This is the floor of a teaching robot's turning shoulder. It joins the turntable to two upright side plates and a motor bracket. Take x forward from the turning axis, y to the left, and heights from the underside. A bearing ring of 52 mm diameter passes through the floor on the turning axis. Its 74 mm flange lies on top and a gear lies below, joined through the floor by four M3 screws at 32 mm radius, on the diagonals, and two 3 mm dowels at the same radius on the y axis. The side plates run from x = -122 to 43. Their inner faces are at y = ±48, with M3 screws at x = 25, -36 and -110, 7.6 mm up. Motor nuts stand 1.5 mm in from these faces at x = -25 and -86, and reach down to 12 mm. The bracket's M3 screws stand at x = -74 and -110, y = 19.7. Drive torque reaches 4.3 N m at stall, and tilting 3.5 N m. The lowered arm passes over the front edge, which must stay below 13 mm. Yearly need: 100, for indoor use.

A flat floor with upright edges gives the side plates something to screw to, so I cut it from 1.52 mm aluminium 5052 and fold up four lips. It is 165 x 96 mm outside. Square reliefs at the corners let the folds meet without tearing.

The lips are 11.5 mm high. The bend ends 3 mm up, and a self-clinching M3 nut with a 6.3 mm head, centred at 7.6 mm, covers 4.5 to 10.8 mm. It therefore sits wholly on flat metal. But such a nut needs 4.8 mm from its centre to the sheet's edge, or the edge bulges as it is pressed in, and a plain lip leaves only 3.9 mm. The side lips can't grow by that much all along, as the motor nuts come down to 12 mm. So they rise to 12.7 mm only at their own nuts, each in a tab 8 mm wide. That leaves 5.1 mm above the nut's centre, and 5.6 mm to the corners at the tab's foot. The nearest motor nut is 11 mm from a tab's middle, and clears its side by over 3 mm. The nuts' 4.2 mm holes are drilled after folding, so that bend error does not move them.

The centre hole is 53.4 mm, which clears the fillet under the ring's flange. The dowels carry the torque: 4.3 / 0.064 = 67 N each, or 15 MPa on the sheet's edge. Their holes are reamed together with the gear's.

The model, in CadQuery:

```python
"""Shoulder pan."""

from math import cos, radians, sin
import cadquery as cq

SHEET = 1.52  # aluminium of base, shoulder and links, bent on a radius of one thickness
END_PLAY = 0.1
M3_CLEAR = 3.4
DOWEL_HOLE = 2.98
CLINCH_HOLE = 4.2
PILOT_FILLET = 0.6
RING_D = 52
RING_SCREW_R = 32
PAN_Z = 132
PAN_LIP = 11.5
NUT_TAB_WIDTH, NUT_TAB_RISE = 8, 1.2  # the side lips stand higher at each clinch nut, which needs 4.8 from its centre to the edge
CHEEK_GAP = 96
CHEEK_R = 43
CHEEK_REAR = -122
CHEEK_IN = CHEEK_GAP / 2
PAN_SCREW_X, PAN_SCREW_Z = (25, -36, -110), PAN_Z + 7.6
BRACKET_FOOT = 16
BRACKET_SCREW_X = (-74, -110)
PINION_LENGTH = 17.5
NYLON_T = 1
RELIEF = 1.6


def polar(r, angle, about=(0, 0)):
    return (about[0] + r * cos(radians(angle)), about[1] + r * sin(radians(angle)))


OUTER_PINION = CHEEK_IN - NYLON_T - END_PLAY  # y of the outer end of the outer pinion, on a spindle between the side plates
INNER_PINION = OUTER_PINION - PINION_LENGTH - END_PLAY
BRACKET_Y = INNER_PINION - PINION_LENGTH - END_PLAY - NYLON_T  # the face that carries the grip motor
BRACKET_SCREW_Y = BRACKET_Y + BRACKET_FOOT - 7
RING_DOWELS = [polar(RING_SCREW_R, angle) for angle in (90, 270)]


def channel(workplane, low, high, rise, t=SHEET, r=SHEET):
    """Section of a floor with a square flange at each end, between the outer faces low and high."""
    bend = r + t
    return (
        workplane.moveTo(low, rise)
        .lineTo(low, bend)
        .tangentArcPoint((low + bend, 0), relative=False)
        .lineTo(high - bend, 0)
        .tangentArcPoint((high, bend), relative=False)
        .lineTo(high, rise)
        .lineTo(high - t, rise)
        .lineTo(high - t, bend)
        .tangentArcPoint((high - bend, t), relative=False)
        .lineTo(low + bend, t)
        .tangentArcPoint((low + t, bend), relative=False)
        .lineTo(low + t, rise)
        .close()
    )


bend = 2 * SHEET
front, rear, half = CHEEK_R - bend, CHEEK_REAR + bend, CHEEK_IN - bend

# two crossed channels, each stopping short of the other's bends, leave the corner reliefs
sides = channel(
    cq.Workplane("YZ", origin=(rear + RELIEF / 2, 0, 0)), -CHEEK_IN, CHEEK_IN, PAN_LIP
).extrude(front - rear - RELIEF)
ends = channel(cq.Workplane("XZ"), CHEEK_REAR, CHEEK_R, PAN_LIP).extrude(half - RELIEF / 2, both=True)

nut_tabs = (
    cq.Workplane("XY", origin=(0, 0, PAN_LIP))
    .pushPoints([(x, s * (CHEEK_IN - SHEET / 2)) for s in (1, -1) for x in PAN_SCREW_X])
    .rect(NUT_TAB_WIDTH, SHEET)
    .extrude(NUT_TAB_RISE)
)

floor_holes = (
    cq.Workplane("XY")
    .circle(RING_D / 2 + PILOT_FILLET + 0.1)
    .polarArray(RING_SCREW_R, 45, 360, 4)
    .circle(M3_CLEAR / 2)
    .pushPoints(RING_DOWELS)
    .circle(DOWEL_HOLE / 2)
    .pushPoints([(x, BRACKET_SCREW_Y) for x in BRACKET_SCREW_X])
    .circle(M3_CLEAR / 2)
    .extrude(SHEET)
)

clinch_holes = (
    cq.Workplane("XZ")
    .pushPoints([(x, PAN_SCREW_Z - PAN_Z) for x in PAN_SCREW_X])
    .circle(CLINCH_HOLE / 2)
    .extrude(CHEEK_GAP, both=True)
)

result = sides.union(ends).union(nut_tabs).cut(floor_holes).cut(clinch_holes)
```
